- Lifts a quarter of a 25 g quadcopter, turning clockwise seen from above.
- Datum: the motor's front face, z = 0.
- Shaft: 0.8 mm, ends at z 4.5. It must push on by hand tool and stay on without glue.
- Below: a fixed cap up to z 0.6 and the motor holder, 7.2 mm across, up to z 1.0.
- Headroom when stowed: z 5.3.
- Neighbouring rotor axes are 49.5 mm away in flight. Stowed, the blades lie along the body's side, and another propeller's blade crosses their line 23 mm from the axis, at the same height.
- Duty: 6.25 gf in hover near 28,000 rpm; 10 gf at 35,500 rpm with 0.36 mN m available.
- Hits walls and fingers often.
- Staff must tell it from anticlockwise propellers at a glance.
- 200,000 a year.

The stowed neighbour sets the length: with its chord and some air, 19.25 mm radius is what fits. Two blades lie flat along the body where three would not.

PA6 bends in a crash instead of splintering, and it moulds the twisted blade in one shot from a gate on the hub. At 35,500 rpm the tip runs at 72 m/s, and a uniform blade would see ½ x 1,130 x 72² = 2.9 MPa at the root, so strength is ample.

- **Blade:** pitch falls from 32° at the root to 7° at the tip, as the speed rises. The widest chord is 6.7 mm. The section is hollow underneath, 0.55 mm thick over most of the length and 0.23 mm at the edges.
- **Hub:** 3.6 mm across, from z 1.2 to 5.3. The bore is 0.86 mm, with three ribs that leave 0.64 mm. The ribs give way to the shaft and spare the hub from splitting.
- **Mark:** one pip under each blade.

The lift is still to be measured.

CAD program (CadQuery, mm):

```python
"""Propeller A. Heights are from the floor the quadcopter stands on: the motor's front face, z = 0 in the brief, is at 21.7 here."""

import math
import cadquery as cq

DRAFT = 1
LEAD_IN = 0.3
CRUSH = 0.08  # what a crush rib gives way
PIP_D, PIP_H, PIP_PITCH = 0.8, 0.15, 1.4  # one pip marks a clockwise propeller, two an anticlockwise one
PROP_R = 19.25
PROP_HUB_D, PROP_Z, PROP_TOP, PROP_CROWN = 3.6, 22.9, 27, 0.8
PROP_BORE_D, PROP_BORE_TOP = 0.86, 26.3
CRUSH_R = 0.15  # three ribs in the bore give way to the shaft and spare the hub
BLADE_Z, CAMBER_R, BLADE_EDGE = 24.7, 14, 0.23
BLADE_ROWS = ((0.3, 32, 1.5, 1.1), (2.5, 29, 1.95, 0.8), (5, 24, 2.45, 0.65), (8, 18, 3, 0.55), (12, 12, 3.35, 0.55), (14.5, 10, 3.2, 0.55), (16.5, 9, 2.7, 0.55),
              (18, 8, 1.95, 0.55), (18.9, 7, 1.1, 0.55), (PROP_R, 7, 0.3, 0.3))  # radius, pitch angle, half chord, thickness
BLADE_SECTION = ((-1, 0), (-0.75, 0.7), (0, 1), (0.75, 0.7), (1, 0))  # shares of the half chord, and of the thickness over the edge's
PIP_ROW = 2  # the row that carries the pips
SHAFT_D = 0.8


def lean(height, angle=DRAFT):
    """How far a drafted wall moves in over that height."""
    return height * math.tan(math.radians(angle))


def pips(count):
    """A row of round pips along y, standing on z = 0 and pointing down."""
    pip = cq.Solid.makeCone(PIP_D / 2 - PIP_H, PIP_D / 2 + PIP_H, 2 * PIP_H, pnt=cq.Vector(0, 0, -PIP_H))
    return cq.Workplane("XY").rarray(1, PIP_PITCH, 1, count).eachpoint(lambda loc: pip.moved(loc), True).combine()


def camber(hand, angle, y):
    """Height of a blade's middle line at y across it."""
    return BLADE_Z + hand * lean(y, angle) - y * y / (2 * CAMBER_R)


hand = -1
marks = 1

sections = []
for radius, angle, half, thickness in BLADE_ROWS:
    stations = [(across * half, BLADE_EDGE + full * (thickness - BLADE_EDGE)) for across, full in BLADE_SECTION]
    back, face = ([(y, camber(hand, angle, y) + side * t / 2) for y, t in stations] for side in (1, -1))
    section = (
        cq.Workplane("YZ", origin=(radius, 0, 0))
        .spline(back)
        .lineTo(*face[-1])
        .spline(face[::-1])
        .close()
    )
    sections.append(section.val())
blade = cq.Workplane(obj=cq.Solid.makeLoft(sections))

radius, angle, _, thickness = BLADE_ROWS[PIP_ROW]
pip_place = (
    cq.Location((radius, 0, BLADE_Z - thickness / 2))
    * cq.Location((0, 0, 0), (1, 0, 0), hand * angle)
    * cq.Location((0, 0, 0), (0, 0, 1), 90)
)
blade = blade.union(cq.Workplane(obj=pips(marks).val().moved(pip_place)))

foot = (0, 0, PROP_Z)
bore_depth = PROP_BORE_TOP - PROP_Z
ribs = (
    cq.Workplane("XY", origin=foot)
    .polarArray(SHAFT_D / 2 - CRUSH + CRUSH_R, 0, 360, 3)
    .circle(CRUSH_R)
    .extrude(bore_depth)
)
bore = cq.Workplane("XY", origin=foot).circle(PROP_BORE_D / 2).extrude(bore_depth).cut(ribs)
lead_in = cq.Solid.makeCone(PROP_BORE_D / 2 + LEAD_IN, PROP_BORE_D / 2 - LEAD_IN, 2 * LEAD_IN, pnt=cq.Vector(*foot))

result = (
    cq.Workplane("XY", origin=foot)
    .circle(PROP_HUB_D / 2)
    .extrude(PROP_TOP - PROP_Z)
    .edges(">Z")
    .fillet(PROP_CROWN)
    .union(blade)
    .union(blade.rotate((0, 0, 0), (0, 0, 1), 180))
    .cut(bore)
    .cut(cq.Workplane(obj=lead_in))
)
```
